- Outer face of a gun cabinet's door; must stay in when locked, even with its hinge pins cut.
- Datum: x from the cabinet's left face, y back from its front, z from mid-height.
- Frame opening: x = 30–320, z = ±670. Gaps wanted: 2 mm at the sides, 2.5 mm at the ends.
- A groove, 14 mm deep, runs along the lock side (x = 30–40.5), top and bottom. At top and bottom it ends at x = 279; from there to the hinge jamb the frame runs on flat, back to y = 26.
- Hinge jamb: edge at x = 320; its return slopes back to x = 328, y = 12. Side wall at x = 348.5.
- Hinge pins: 9.8 mm, at x = 297, y = 14.
- Key at x = 193.5, z = 0: 6 mm stem, 2.5 × 18 mm bit offset 1.5 mm upward. A trim plate needs screws 13 mm either side.
- 150 N at the open edge presses the leaf on the jamb with 1.8 kN.
- 1,200 a year, indoors.

This is the face that gets attacked, so I use 2 mm DC01, laser cut, folded, welded at the corners and powder coated.

The gaps make it 286 × 1,335 mm. On the lock side the rim is 14 mm deep and lands on the groove's floor. The top and bottom rims are 12.5 mm, so they stay 1.5 mm off and cannot bind near the hinge.

The hinge edge folds back 14 mm and then outward 16 mm. This lip reaches 14 mm past the jamb's edge, 2 mm behind its return, and it holds the door if the pins are cut.

Round lugs of 10 mm radius on the end rims surround the pins, with 10.5 mm holes that allow for coat and weld scatter. The keyhole is 1 mm wider than stem and bit and 2 mm taller than the bit, and keeps the bit's offset, so the key passes one way round only. Two 2.3 mm pilot holes take the trim's screws.

The model, in CadQuery:

```python
"""Door leaf."""

import cadquery as cq

W = 350
H = 1400
WALL = 1.5
LEAF = 2
RELIEF = 1
BORDER = 30
REVEAL = 14
GAP, END_GAP, RIM, CORNER_GAP = 2, 2.5, REVEAL, 0.2  # the door rides on a thrust washer under its lower lug, picked to make the two end gaps equal
END_RIM = RIM - 1.5  # top and bottom rims stay off their grooves' floors, so that the door lands at the lock side only
HOOK = 16  # anti-pry lip that swings in behind the hinge jamb
LEAF_L, LEAF_R, LEAF_H = BORDER + GAP, W - BORDER - GAP, H - 2 * (BORDER + END_GAP)
PIVOT = (297, 14)
LUG_R = 10
BOX_L = 49
STILE_L = BOX_L + WALL
STILE_W = 44
STILE_R = STILE_L + STILE_W
PILOT_D = 2.3
PIN_HOLE = 10.5
STROKE = 15
CARRIER_X = STILE_R + 1
CARRIER_W = 42
LOCK_X = CARRIER_X + CARRIER_W + STROKE + 1
KEY_X = LOCK_X + 40
STEM_D = 6
BIT_W = 18
BIT_T = 2.5
BIT_SHIFT = 1.5  # one bit is longer, so the key is trapped while the bolts are drawn, and pulls the door open
TRIM_SCREWS = [(x, 0) for x in (-13, 13)]


def round_edges(body, r, points):
    """Rounds the edges whose middles are at the points."""
    edges = [body.edges(cq.selectors.NearestToPointSelector(q)).val() for q in points]
    return body.newObject(edges).fillet(r)


def block(x, y, z):
    """A box between limits."""
    size = [abs(b - a) for a, b in (x, y, z)]
    return cq.Workplane("XY", origin=(min(x), min(y), min(z))).box(*size, centered=False)


def end_flanges(body, x, h, depth):
    """Turns in the top and bottom of a door's face between the limits x, with a relief slit on each side."""
    for s in (-1, 1):
        body = body.cut(block((x[0] - RELIEF, x[1] + RELIEF), (0, LEAF), (s * h, s * (h - 2 * LEAF - RELIEF))))
    i = h - LEAF
    sheet = (
        cq.Workplane("YZ", origin=(x[0], 0, 0))
        .polyline([(depth, h), (0, h), (0, -h), (depth, -h), (depth, -i), (LEAF, -i), (LEAF, i), (depth, i)])
        .close()
        .extrude(x[1] - x[0])
    )
    middle = (x[0] + x[1]) / 2
    sheet = round_edges(sheet, 2 * LEAF, [(middle, 0, -h), (middle, 0, h)])
    sheet = round_edges(sheet, LEAF, [(middle, LEAF, -i), (middle, LEAF, i)])
    return body.union(sheet)


h, b = LEAF_H / 2, 2 * LEAF
inner_l, inner_r = LEAF_L + LEAF, LEAF_R - LEAF

# face, side rims and hook
result = (
    cq.Workplane("XY", origin=(0, 0, -h))
    .polyline([
        (LEAF_L, RIM),
        (LEAF_L, 0),
        (LEAF_R, 0),
        (LEAF_R, RIM),
        (LEAF_R + HOOK, RIM),
        (LEAF_R + HOOK, RIM + LEAF),
        (inner_r, RIM + LEAF),
        (inner_r, LEAF),
        (inner_l, LEAF),
        (inner_l, RIM),
    ])
    .close()
    .extrude(LEAF_H)
)
result = round_edges(result, 2 * LEAF, [(LEAF_L, 0, 0), (LEAF_R, 0, 0), (inner_r, RIM + LEAF, 0)])
result = round_edges(result, LEAF, [(inner_l, LEAF, 0), (inner_r, LEAF, 0), (LEAF_R, RIM, 0)])
result = result.edges("|Y and >X").fillet(4)

result = end_flanges(result, (LEAF_L + b + RELIEF, LEAF_R - b - RELIEF), h, END_RIM)
for s in (-1, 1):  # the rims meet at all four corners, which are welded shut with their slits and ground round; the beads are left out
    result = result.union(
        block((inner_l + CORNER_GAP, inner_r - CORNER_GAP), (b + RELIEF, END_RIM), (s * h, s * (h - LEAF)))
    )

# pivot lugs
for z in (-h, h - LEAF):
    result = result.union(cq.Workplane("XY", origin=(*PIVOT, z)).circle(LUG_R).extrude(LEAF))
result = result.cut(cq.Workplane("XY", origin=(*PIVOT, 0)).circle(PIN_HOLE / 2).extrude(h + 1, both=True))

# keyhole and the trim's screw holes
play = 1
keyhole = (
    cq.Workplane("XZ", origin=(KEY_X, 0, 0))
    .circle((STEM_D + play) / 2)
    .extrude(-LEAF)
    .moveTo(0, BIT_SHIFT)
    .rect(BIT_T + play, BIT_W + 2)
    .extrude(-LEAF)
)
screws = cq.Workplane("XZ", origin=(KEY_X, 0, 0)).pushPoints(TRIM_SCREWS).circle(PILOT_D / 2).extrude(-LEAF)
result = result.cut(keyhole).cut(screws)
```
